A sealed camera housing needs a rear cover that carries its connectors, keys and one circuit board. Datum: centre of the outer face, z into the housing, y up, x to the left seen from outside; mm.

- Housing end: 150 x 60 at z 7, with a seat 120.4 x 53.4 and 4.5 deep; within y ±13 it opens to 141 wide, which leaves room for wings on the spigot. M4 threads at x ±64, y ±17.5. A 1.5 thick rubber gasket lies between.
- Six connectors at x -17, 11 and 39, y ±12.5: 16 mm thread with a flat 6.8 from centre, 10 long. A 20 mm flange with O-ring seats inside at z 3.5; the nut is outside. Their shells need earth contact.
- Two 12 mm keys at x -46.5, y ±12.5, with nuts inside.
- Board standoffs, with 6 mm M3 studs, seat at z 11: x -31.5 and 53.5, y ±20.
- IP64; 50 N on a key.
- 400 a year.

The connectors clamp a thin panel, but the board's standoffs need a seat 7.5 mm further in. I mill both from one piece of 6061 bar: a 7 mm plate with a 4 mm spigot, pocketed to 3.7 mm at the connectors and 3.5 mm at the keys. The pockets leave a 7.5 mm web, which carries two standoffs. Their drilled holes are 7.8 mm deep and leave 3.2 mm of metal, so they do not leak.

Connector holes are 16.1 mm with a flat at 6.85 mm, which stops the connectors turning as their nuts are tightened. Each flange gets a 21 mm spot face, 0.2 mm deep, left free of anodising for earth.

The spigot has 0.2 mm a side in the housing. Around it a recess 1.2 mm deep squeezes the gasket by a fifth. The 0.8 mm rim outside it then seats metal to metal, so screw force cannot crush the rubber further.

CAD program (CadQuery, mm):

```python
"""Rear plate."""

import math
import cadquery as cq

PITCH = {2.5: 0.45, 3: 0.5, 4: 0.7, 5: 0.8, 8: 1}
CORE = {2.5: 2.05, 3: 2.5, 4: 3.3, 5: 4.2, 8: 7}
CLEAR = {2.5: 2.9, 3: 3.4, 4: 4.5, 5: 5.5}
RUN_OUT = 1.6  # pitches of drilled hole under a tap
LEAD_IN = 0.3
EDGE_BREAK = 0.2
END_GAP = 1.2
WASHER_T = 0.5
WIDTH = 150
HEIGHT = 60
CORNER_R = 0.5
MID = HEIGHT / 2
PLATE_T = 7
BROAD_WALL = 3.5
PORT_X = 64
PORT_V = 17.5
PORT_RIB = 8
PAD_T = 11
SEAT_CUT = 0.2
SPIGOT_R = 3
RIM_W, SPIGOT_H, SPIGOT_PLAY, WING_V, WING_PLAY = 0.8, 4, 0.2, 12.5, 0.8  # inner face: rim, spigot and the spigot's wings
PLATE_H = PLATE_T + SPIGOT_H
BUTTON_SEAT_D, BUTTON_SEAT_DEPTH = 8.5, 2.5  # counterbore for an M4 button head
IO_X = 11
IO_POST = (42.5, 20)
PANEL_T, ROW_V, COLUMN_PITCH, KEY_X = 3.5, 12.5, 28, -46.5
SOCKET_POCKET, KEY_POCKET = (78, 47, 10), (22, 47, 10)
SOCKET_HOLE, SOCKET_HOLE_FLAT, SOCKET_HOLE_R, KEY_HOLE, SPACER_THREAD = 16.1, 6.85, 1.25, 12.2, 7
EARTH_LAND_D, EARTH_LAND_DEPTH = 21, 0.2  # spot face under each connector's flange, left bare

CONNECTORS = {
    "Supply": (-1, 1),
    "Actuator": (0, 1),
    "PLC": (1, 1),
    "Ethernet": (-1, -1),
    "Feeder": (0, -1),
    "Encoder": (1, -1),
}


def oblong(width, length, radius, height, x=0, z=0):
    """A block with rounded upright edges, standing on z."""
    return (
        cq.Workplane("XY", origin=(x, 0, z))
        .rect(width, length)
        .extrude(height)
        .edges("|Z")
        .fillet(radius)
    )


def four(x, y):
    return [(x, y), (-x, y), (-x, -y), (x, -y)]


INNER_V = MID - BROAD_WALL
RIB_X = PORT_X - PORT_RIB / 2
SEAT_X, SEAT_V = RIB_X + SEAT_CUT, INNER_V + SEAT_CUT

PORTS = four(PORT_X, PORT_V)
SOCKETS = {name: (IO_X + column * COLUMN_PITCH, row * ROW_V) for name, (column, row) in CONNECTORS.items()}
KEYS = [(KEY_X, ROW_V), (KEY_X, -ROW_V)]
IO_POSTS = [(IO_X + x, v) for x, v in four(*IO_POST)]


def spigot(floor):
    """The spigot with a wing at each end, from the recess floor up."""
    x, v = SEAT_X - SPIGOT_PLAY, SEAT_V - SPIGOT_PLAY
    wing = WIDTH / 2 - PAD_T - WING_PLAY
    height = END_GAP + SPIGOT_H

    def in_wing_root(edge):
        c = edge.Center()
        return abs(abs(c.x) - x) < 0.01 and abs(abs(c.y) - WING_V) < 0.01

    return (
        oblong(2 * x, 2 * v, SPIGOT_R, height, z=floor)
        .union(oblong(2 * wing, 2 * WING_V, 1, height, z=floor))
        .edges("|Z")
        .filter(in_wing_root)
        .fillet(2)
        .faces(">Z")
        .edges()
        .chamfer(LEAD_IN)
    )


def flat_circle(d, flat, corner, height):
    """A circle with a flat that keeps a connector from turning."""
    half = math.sqrt((d / 2) ** 2 - flat**2)
    return (
        cq.Workplane("XY")
        .moveTo(flat, -half)
        .lineTo(flat, half)
        .threePointArc((-d / 2, 0), (flat, -half))
        .close()
        .extrude(height)
        .edges("|Z and >X")
        .fillet(corner)
    )


def end_plate():
    """The plate before its pockets, panel holes and standoff threads. The outer face lies on z = 0; rim, gasket recess and spigot look up."""
    floor = PLATE_T - END_GAP
    return (
        oblong(WIDTH, HEIGHT, CORNER_R, PLATE_T)
        .faces("|Z")
        .edges()
        .chamfer(EDGE_BREAK)
        .cut(oblong(WIDTH - 2 * RIM_W, HEIGHT - 2 * RIM_W, 2, END_GAP, z=floor))
        .union(spigot(floor))
        .faces("<Z")
        .workplane(origin=(0, 0, 0))
        .pushPoints(PORTS)
        .cboreHole(CLEAR[4], BUTTON_SEAT_D, BUTTON_SEAT_DEPTH + WASHER_T, PLATE_T)
    )


plate = end_plate()
for pocket, x, floor in ((SOCKET_POCKET, IO_X, PANEL_T + EARTH_LAND_DEPTH), (KEY_POCKET, KEY_X, PANEL_T)):
    plate = plate.cut(oblong(*pocket, PLATE_H, x, floor))

earth_lands = (
    cq.Workplane("XY", origin=(0, 0, PANEL_T))
    .pushPoints(list(SOCKETS.values()))
    .circle(EARTH_LAND_D / 2)
    .extrude(EARTH_LAND_DEPTH)
)
plate = plate.cut(earth_lands)

socket_hole = flat_circle(SOCKET_HOLE, SOCKET_HOLE_FLAT, SOCKET_HOLE_R, PANEL_T)
for x, v in SOCKETS.values():
    plate = plate.cut(socket_hole.translate((x, v, 0)))
plate = plate.cut(cq.Workplane("XY").pushPoints(KEYS).circle(KEY_HOLE / 2).extrude(PANEL_T))

result = (
    plate.faces(">Z")
    .workplane(origin=(0, 0, 0))
    .pushPoints(IO_POSTS)
    .cskHole(3, 3 + 2 * LEAD_IN, 90, SPACER_THREAD)
    .pushPoints(IO_POSTS)
    .hole(CORE[3], SPACER_THREAD + RUN_OUT * PITCH[3])
)
```
